A lifting deck hangs between two rails, and this bracket joins its left side to the left rail. Take the middle of the rail's two blocks, on their front face, as datum. The blocks are centred 60 above and below, each 61.4 long with four M4 screws 26 apart both ways. At either end of the rail a rubber buffer stops block and bracket together. A belt clamp bolts on in front with M4 screws at ±12 across and ±18 in height. The deck's side wall is 51.5 inboard and takes M6 screws from inside at 50 and 109 forward, 50 and 76 down. A screw head stands out of that wall at 68.5 forward, 40 down. A moving finger crosses above 31 down, and a guard's wall is 34.5 inboard from 21 down upward; the guard's top closes over the bracket at 92 up. The rail's spacing may be out by 1 mm. Worst load: 270 N down with 53 N m tipping the deck forward. Forty a year.

The tipping moment has to turn a corner from the deck's wall into the plate on the rail, and there it twists a flat strip. That strip is 56.7 high, since the finger passes just above it. In 6.35 plate the shear is 53,000 / (0.31 x 56.7 x 6.35²) = 75 MPa. Mild steel carries it and twists a third as much as aluminium.

One laser-cut blank with one bend of 8 inside radius makes the whole bracket. The leg along the deck stays low; the plate on the blocks is 181 high, flush with their outer ends and 1.3 under the guard's top, but above the leg it is cut back to 32.5 inboard, 2 clear of the guard's wall.

The eight block screws pass through slots that allow 1 mm either way, so the bracket settles to its rail before they are tightened. The belt clamp's M4 and the deck's M6 holes are threaded in the plate, which saves nuts where no spanner reaches. A notch in the leg clears the screw head.

The part in build123d (millimetres):

```python
"""Carriage arm left, mirrored from the right one. The brief's datum lies at x = -265.52, y = -31, z = 710; +x is inboard, +y forward, +z up."""

from build123d import *

PLATE = 6.35
THIN = 1.52
CLEAR = {3: 3.4, 4: 4.5, 5: 5.5, 6: 6.6, 8: 9}  # ISO 273 medium
SIDES = (1, -1)
X, Y, Z = Vector(1, 0, 0), Vector(0, 1, 0), Vector(0, 0, 1)
AXLE_Y = -23
ROD_SPAN = 61
LINER_X = 246
RIM_X = LINER_X + THIN
CORE_W = 36
CORE_L = 50
CORE_X, CORE_Y = RIM_X + CORE_W / 2, AXLE_Y - ROD_SPAN
CORE_FRONT, CORE_OUT = CORE_Y + CORE_L / 2, RIM_X + CORE_W
DECK_Z = 695
RUNNER_ZS = (650, 770)
RUNNER_H = 28
RUNNER_BOLTS = 26
RUNNER_L = 61.4
ARM_Y = CORE_FRONT + RUNNER_H
CLAMP_Z = sum(RUNNER_ZS) / 2
CLAMP_BOLTS = (24, 36)
ARM_FLOAT = 1  # slots let each arm find its rail; its screws are tightened once the deck has run through its stroke
ARM_Z0, ARM_Z1, ARM_TOP, ARM_BEND, ARM_END, ARM_NECK_X = RUNNER_ZS[0] - RUNNER_L / 2, 676, RUNNER_ZS[1] + RUNNER_L / 2, 8, 92, 233
ARM_BOLTS = [(y, z) for y in (19, 78) for z in (634, 660)]
PAN_X = 214
ROLLER_D = 50
ROLLER_PITCH = 75
ROLLER_Z = DECK_Z - ROLLER_D / 2
ROLLER_YS = [(k - 3.5) * ROLLER_PITCH for k in range(8)]


def grid(du, dv):
    """The four corners of a hole pattern."""
    return [(a * du / 2, b * dv / 2) for a in SIDES for b in SIDES]


def outline(*corners):
    """A closed outline through (u, v) or (u, v, corner radius)."""
    points = [c[:2] for c in corners]
    turn = sum(a[0] * b[1] - a[1] * b[0] for a, b in zip(points, points[1:] + points[:1]))
    with BuildSketch() as shape:
        Polygon(*(points if turn > 0 else points[::-1]), align=None)
        for u, v, radius in (c for c in corners if len(c) > 2):
            fillet(shape.vertices().sort_by_distance((u, v, 0))[0], radius)
    return shape.sketch


def symmetric(*corners):
    """An outline from the corners of its right half."""
    return outline(*corners, *[(-c[0], *c[1:]) for c in corners[::-1]])


def prism(sketch, axis, start, end):
    """The sketch drawn out along X (sketch in y, z), Y (x, z) or Z (x, y)."""
    plane = Plane.YZ.offset(start) if axis == X else Plane.XZ.offset(-start) if axis == Y else Plane.XY.offset(start)
    with BuildPart() as solid:
        extrude(plane * sketch, amount=end - start, dir=axis)
    return solid.part


def boss(d, length, axis, *points, mode=Mode.ADD):
    """Adds a cylinder from each point along axis to the part being built."""
    add([Solid.make_cylinder(d / 2, length, Plane(origin=p, z_dir=axis)) for p in points], mode=mode)


def drill(d, depth, axis, *points):
    boss(d, depth, axis, *points, mode=Mode.SUBTRACT)


def cut(*tools):
    add(list(tools), mode=Mode.SUBTRACT)


RUNNER_SCREWS = [(CORE_X + u, z + v) for z in RUNNER_ZS for u, v in grid(RUNNER_BOLTS, RUNNER_BOLTS)]
CLAMP_SCREWS = [(CORE_X + u, CLAMP_Z + v) for u, v in grid(*CLAMP_BOLTS)]


def make_carriage_arm_right():
    x, y, edge = PAN_X + PLATE, ARM_Y + PLATE, CORE_OUT + 2
    with BuildPart() as arm:
        add(prism(outline((edge, ARM_Y), (PAN_X, ARM_Y, ARM_BEND + PLATE), (PAN_X, ARM_END), (x, ARM_END), (x, y, ARM_BEND), (edge, y)), Z, ARM_Z0, ARM_TOP))
        cut(prism(outline((200, ARM_Z1), (ARM_NECK_X, ARM_Z1, 3), (ARM_NECK_X, ARM_TOP), (200, ARM_TOP)), Y, -50, 120))
        with BuildSketch(Plane.XZ.offset(-y)):
            with Locations(*RUNNER_SCREWS):
                SlotCenterToCenter(2 * ARM_FLOAT, CLEAR[4])
        extrude(amount=PLATE, mode=Mode.SUBTRACT)
        drill(4, PLATE, Y, *[(u, ARM_Y, z) for u, z in CLAMP_SCREWS])
        drill(6, PLATE, X, *[(PAN_X, v, z) for v, z in ARM_BOLTS])
        cut(prism(Pos(ROLLER_YS[4], ROLLER_Z) * symmetric((8, -8, 6), (8, 20)), X, PAN_X, x))  # room for a roller's screw
    return arm.part


part = make_carriage_arm_right()

with BuildPart() as mirrored:
    mirror(part, about=Plane.YZ)

result = mirrored.part
```
